Design the shaft that carries and turns the disc of an ankle trainer, at up to 30 rpm indoors, 200 a year. Measured forward from the rear face of the front bearing, it holds that bearing (6204, 20 x 47 x 14) at 0 to 14, a loose spacer to 19, a slip hub to 52 and the disc's arm to 81.5, both with 20 mm bores for 6 x 6 keys to DIN 6885, and an end washer that must draw all of these back; an M8 set screw in the arm points at the axis at 76.5, a quarter turn from the key. Behind, a 6004 bearing (20 x 42 x 12) lies at -47 to -59 with a KM4 nut after it, an inductive sensor at -23 must see one mark a turn, the housing's bore between the bearings is 42.4 mm, and the loads are a proof torque of 25 N m and, separately, 500 N at a point 155 mm forward and 100 mm off the axis, which pushes backward and 20 degrees outward.

The off-centre push sets the strength: at the rear end of the hub's keyway, 23 mm forward, it bends the shaft with 470 N x 100 mm + 171 N x 132 mm, or 70 N m. A 20 mm section with a 3.5 mm deep keyway has a modulus of about 640 mm³, so it sees 109 MPa. C45 takes that without heat treatment, and 25 N m of torque adds little trouble.

I turn it from bar with one 26 mm shoulder between the bearings. Only the bearing seats are 20.01 mm, for a press fit; the nose is 19.98, so that spacer, hub and arm slide on by hand. The nose ends at 81, which is 0.5 mm short of the arm's face. The end washer, on an M6 screw, therefore presses on the arm and not on the shaft.

Both keyways lie in line and are milled in one setting. A flat 9 mm from the axis takes the set screw, so its burr can't lock the arm on. Another flat, 3 mm deep in the shoulder, is the sensor's mark. At the rear, an M20 x 1 thread and a relief let the nut reach the bearing.

The model, in CadQuery:

```python
"""Main shaft: forward is +z, and the rear face of the front bearing lies at z = -77."""

import cadquery as cq

PITCH = {3: 0.5, 4: 0.7, 5: 0.8, 6: 1, 8: 1.25}
LEAD = 0.3
SLIP_BACK = -58
SLIP_FRONT = -25
MAIN_BEARING, BEARING_X = (20, 47, 14), -63  # locates the shaft
REAR_BEARING, REAR_BEARING_BACK = (20, 42, 12), -136  # floats in the housing
BEARING_BACK, REAR_BEARING_X = BEARING_X - MAIN_BEARING[2], REAR_BEARING_BACK + REAR_BEARING[2]
SEAT_D = 20.01
NOSE_D = 19.98
SHOULDER_D = 26
NUT_D = 20
NUT_H = 6
RELIEF_D = 18.4
RELIEF_W = 3
SHAFT_BACK = REAR_BEARING_BACK - NUT_H - 3
SENSOR_X = -100
MARK_L = 14
MARK_DEPTH = 3
KEY = 6
KEY_L = 25
KEYWAY_W = 5.98
KEY_DEPTH = 3.5
DISC_X = -7
ARM_T = 15
END_WASHER_SINK = 3.5
SET_FLAT = 9
SET_FLAT_L = 11


def half_section(points):
    """The (radius, z) outline of a turned piece."""
    return cq.Workplane("XZ").polyline(points).close()


def solid_section(steps):
    """The half section of a solid whose outline is given by (diameter, z)."""
    return half_section([(0, steps[0][1]), *((d / 2, z) for d, z in steps), (0, steps[-1][1])])


def tapped_hole(top, d, depth):
    """A blind tapped hole going down from the given height, with its lead-in and drill point."""
    pitch = PITCH[d]
    drill = d - pitch
    bottom = top - depth - 3 * pitch
    return half_section([
        (0, top), ((d + LEAD) / 2, top), (d / 2, top - LEAD / 2), (d / 2, top - depth),
        (drill / 2, top - depth), (drill / 2, bottom), (0, bottom - 0.3 * drill),
    ]).revolve(360, (0, 0, 0), (0, 1, 0))


END_WASHER_X = DISC_X + ARM_T - END_WASHER_SINK
SHAFT_NOSE = END_WASHER_X - 0.5
KEY_Z = ((SLIP_BACK + SLIP_FRONT) / 2, (SLIP_FRONT + SHAFT_NOSE) / 2)
SHAFT_TAP = tapped_hole(SHAFT_NOSE, 6, 18)
SHAFT_FLATS = [(SHOULDER_D / 2 - MARK_DEPTH, SENSOR_X - MARK_L / 2, MARK_L), (SET_FLAT, SHAFT_NOSE - SET_FLAT_L, SET_FLAT_L + 1)]  # height, start and length
SHAFT_FRONT = [(NOSE_D - 1.6, SHAFT_NOSE), (NOSE_D, SHAFT_NOSE - 0.8), (NOSE_D, BEARING_X + 1), (SEAT_D, BEARING_X), (SEAT_D, BEARING_BACK),
               (SHOULDER_D - 2 * LEAD, BEARING_BACK), (SHOULDER_D, BEARING_BACK - LEAD)]


def nut_end(tip, face, shoulder):
    """(diameter, z) from the tip of a shaft: thread for the bearing nut, relief under the bearing's face, seat and shoulder."""
    way = 1 if shoulder > tip else -1
    return [(NUT_D - 2, tip), (NUT_D, tip + way), (NUT_D, face), (RELIEF_D, face), (RELIEF_D, face + way * RELIEF_W), (SEAT_D, face + way * RELIEF_W),
            (SEAT_D, shoulder), (SHOULDER_D - 2 * LEAD, shoulder), (SHOULDER_D, shoulder + way * LEAD)]


keyways = (
    cq.Workplane("YZ", origin=(MAIN_BEARING[0] / 2 - KEY_DEPTH, 0, 0))
    .pushPoints([(0, z) for z in KEY_Z])
    .slot2D(KEY_L, KEYWAY_W, 90)
    .extrude(KEY)
)

shaft = (
    solid_section(nut_end(SHAFT_BACK, REAR_BEARING_BACK, REAR_BEARING_X) + SHAFT_FRONT[::-1])
    .revolve(360, (0, 0, 0), (0, 1, 0))
    .cut(keyways)
)
for height, start, length in SHAFT_FLATS:
    shaft = shaft.cut(
        cq.Workplane("XY", origin=(0, height, start))
        .box(SHOULDER_D, SHOULDER_D, length, centered=(True, False, False))
    )
shaft = shaft.cut(SHAFT_TAP)

result = shaft
```
